This is the body of a small electric rod cylinder, 171.4 mm long between two end caps 46.5 mm square with 7 mm corners. Each cap has a 31.94 mm spigot that enters 3.2 mm, and four M6 screws on a 32.5 mm square that reach 15.7 mm in. The caps seat on the barrel's ends in metal, round the bore and under the screws; outside that seat a 1 mm rubber gasket is clamped to 0.8 mm. Inside slides a 31 mm carrier with four guide pads, 6 mm wide, on the diagonals; their tops lie 17.9 mm from the axis, and they must hold a turning moment of 0.9 Nm with little play. Thrust peaks at 1,029 N. Magnetic switches, 5.1 wide and 4.3 high, must sit flush at any point along three sides, two abreast, held by clips that need a lip. Indoor air, some dust; 500 a year.

Everything here except the end threads and chamfers runs the full length, so I extrude it in 6063 and saw it off. The 32 mm bore and its four keyways are then broached, because pads 6 mm wide in keyways of 6.08 need a truer width than the die gives. The keyways lie on the diagonals, 18 mm deep from the axis, which leaves 2 mm to the M6 threads.

Each switch slot is 5.3 mm wide and 4.5 deep and widens to 6.5 behind a 1.3 mm lip for the clips. About 3 mm of wall remains between slot and bore. The top side has no slots and would be much thicker, so two voids of 8 x 3 mm even it out. The screw holes are extruded at 5 mm, the core size for M6, and tapped 20 mm deep from each end. A 0.5 mm chamfer leads spigots and pads in.

The model, in CadQuery:

```python
"""Barrel 32, built along Z from its own front end at z = 0, with Y up."""

import cadquery as cq

PITCH = {2: 0.4, 2.5: 0.45, 3: 0.5, 4: 0.7, 5: 0.8, 6: 1.0}  # ISO 261 coarse
LEAD_IN = 0.5
CAP_L = 26
GASKET_GAP = 0.8
SLOT_W, SLOT_DEPTH, SLOT_PITCH = 5.3, 4.5, 13
SLOT_SIDES = (0, 180, 270)
SLOT_INNER_W, SLOT_LIP = 6.5, 1.3  # T-slot for cylinder switches
KEYWAY_W, KEYWAY_DEPTH, KEYWAY_TURN = 6.08, 2, 45
BARREL_THREAD_L = 20
MOUNT_THREAD = 6

width, stroke, dead_length = 46.5, 100, 125
bolts = 32.5  # ISO 15552
bore = 32
void_l, void_w, void_at = 8, 3, (5, 19.5)

corner_r = (width - bolts) / 2
length = dead_length + stroke
barrel_z = CAP_L + GASKET_GAP
barrel_l = length - 2 * barrel_z

# two switch slots on each of three sides
slots = (
    cq.Workplane("XY")
    .center((width - SLOT_DEPTH - SLOT_LIP) / 2, 0)
    .rarray(1, SLOT_PITCH, 1, 2)
    .rect(SLOT_DEPTH - SLOT_LIP, SLOT_INNER_W)
    .extrude(barrel_l)
    .edges("|Z")
    .fillet(0.5)
)
slot_mouths = (
    cq.Workplane("XY")
    .center(width / 2, 0)
    .rarray(1, SLOT_PITCH, 1, 2)
    .rect(2 * SLOT_DEPTH, SLOT_W)
    .extrude(barrel_l)
)
slots = slots.union(slot_mouths)

# The barrel's bore with four keyways for the pads
guideway = (
    cq.Workplane("XY")
    .polarArray(bore / 2, 0, 360, 4)
    .rect(2 * KEYWAY_DEPTH, KEYWAY_W)
    .extrude(barrel_l)
    .edges("|Z")
    .fillet(0.5)
    .union(cq.Workplane("XY").circle(bore / 2).extrude(barrel_l))
    .rotate((0, 0, 0), (0, 0, 1), KEYWAY_TURN)
)

barrel = (
    cq.Workplane("XY")
    .rect(width, width)
    .extrude(barrel_l)
    .edges("|Z")
    .fillet(corner_r)
)
for side in SLOT_SIDES:
    barrel = barrel.cut(slots.rotate((0, 0, 0), (0, 0, 1), side))
barrel = barrel.cut(guideway)

barrel = (
    barrel.faces(">Z")
    .workplane(origin=(0, 0, 0))
    .rect(bolts, bolts, forConstruction=True)
    .vertices()
    .hole(MOUNT_THREAD - PITCH[MOUNT_THREAD])
)

# voids even out the top wall
voids = (
    cq.Workplane("XY")
    .pushPoints([void_at, (-void_at[0], void_at[1])])
    .slot2D(void_l, void_w)
    .extrude(barrel_l)
)
barrel = barrel.cut(voids)

# lead-in around the guideway at both ends
reach = bore / 2 + 1
barrel = (
    barrel.faces("|Z")
    .edges(
        cq.selectors.BoxSelector(
            (-reach, -reach, -1), (reach, reach, barrel_l + 1), boundingbox=True
        )
    )
    .chamfer(LEAD_IN)
)

for end in ("<Z", ">Z"):
    barrel = (
        barrel.faces(end)
        .workplane(origin=(0, 0, 0))
        .rect(bolts, bolts, forConstruction=True)
        .vertices()
        .hole(MOUNT_THREAD, BARREL_THREAD_L)
    )

result = barrel
```
